A decorative ribbed panel, metallic in colour, shows through a window on the outside of each forearm of a toy robot. One design serves both arms, so 400,000 a year.

The window is 27.2 mm along the arm, 27.6 on its centre line, and 21.0 across, with corners of about 3.6 mm radius, in a wall 1.6 mm thick. The forearm is two halves that close on each other along the window's long centre line.

Measure depth from the wall's inner face. Two ribs cross behind the window, 1.8 mm in at its sides; they start 3.6 and 22.6 mm from the window's elbow end and are 1.4 wide. A child's thumb will press on the panel and try to pick it out.

The forearm closes round the panel, so it needs neither glue nor screws. A 1 mm flange reaches about 1 mm past the window at both ends. It lies between the wall and the two ribs, 1.8 mm apart, and so can't be picked out or pushed in. The 0.8 mm of play leaves room for paint and tolerance.

Metallic colour means a sprayed ABS moulding. As a separate piece it is painted on its own, without masking the forearm.

The raised part is 27 by 20.8 mm, which leaves at least 0.1 mm a side, and stands about 0.5 mm above the wall's outer face. It is hollowed from behind to 1.6 mm so that the front doesn't sink. Four half-round ribs, 2.2 mm wide and 16 long, lie across it at 5.4 mm pitch, and a fine groove runs down the middle. With no undercuts, it comes out of a plain two-part mould.

CAD program (OpenSCAD, mm):

```openscad
// Forearm panel. Lies in the forearm's window; x across the arm, z outward from the wall's inner face.
// y runs toward the elbow; at its sides the window's elbow end is at y = -0.9.

$fn = 96;

low = -28;
high = -1;
deep = 10.4;
ARM_PANEL_R = 3.5;
ARM_PANEL_RIBS = [-6, -11.4, -16.8, -22.2];

panel_bottom = -0.5;
panel_top = 2.4;
panel_draft = 2;
panel_edge = 0.5;
wall = 1.5;

flange = 1.2;
flange_r = 1;

rib_d = 2.2;
rib_length = 16;
rib_r = 0.99;

groove = 0.4;
groove_bottom = 2.15;

module rounded_rect(x0, x1, y0, y1, r) {
    offset(r = r)
        translate([x0 + r, y0 + r])
            square([x1 - x0 - 2 * r, y1 - y0 - 2 * r]);
}

// A drafted block that narrows from z0 to z1, where its edge is rounded.
module pad(x0, x1, y0, y1, z0, z1, r, edge, draft) {
    arc_x = r - (z1 - edge - z0) * tan(draft) - edge / cos(draft);
    steps = 24;
    profile = concat(
        [[0, z0], [r, z0]],
        [for (i = [0 : steps])
            let (a = draft + (90 - draft) * i / steps)
            [arc_x + edge * cos(a), z1 - edge + edge * sin(a)]],
        [[0, z1]]
    );
    hull()
        for (x = [x0 + r, x1 - r], y = [y0 + r, y1 - r])
            translate([x, y, 0])
                rotate_extrude()
                    polygon(profile);
}

// A rod along z with rounded ends.
module rod(d, length, r) {
    rotate_extrude()
        intersection() {
            square([d, length]);
            offset(r = r) offset(delta = -r)
                translate([-d / 2, 0])
                    square([d, length]);
        }
}

difference() {
    union() {
        translate([0, 0, -1])
            linear_extrude(1)
                rounded_rect(-deep + 0.5, deep - 0.5, low - flange, high + flange, flange_r);

        pad(-deep, deep, low, high, panel_bottom, panel_top, ARM_PANEL_R, panel_edge, panel_draft);

        for (y = ARM_PANEL_RIBS)
            translate([-rib_length / 2, y, panel_top])
                rotate([0, 90, 0])
                    rod(rib_d, rib_length, rib_r);
    }

    // Hollow behind the panel
    translate([0, 0, -2])
        linear_extrude(2.8)
            rounded_rect(-deep + wall, deep - wall, low + wall, high - wall, ARM_PANEL_R - wall);

    // Groove along the middle, through the ribs
    translate([-groove / 2, low - 1, groove_bottom])
        cube([groove, high - low + 2, 4 - groove_bottom]);
}
```
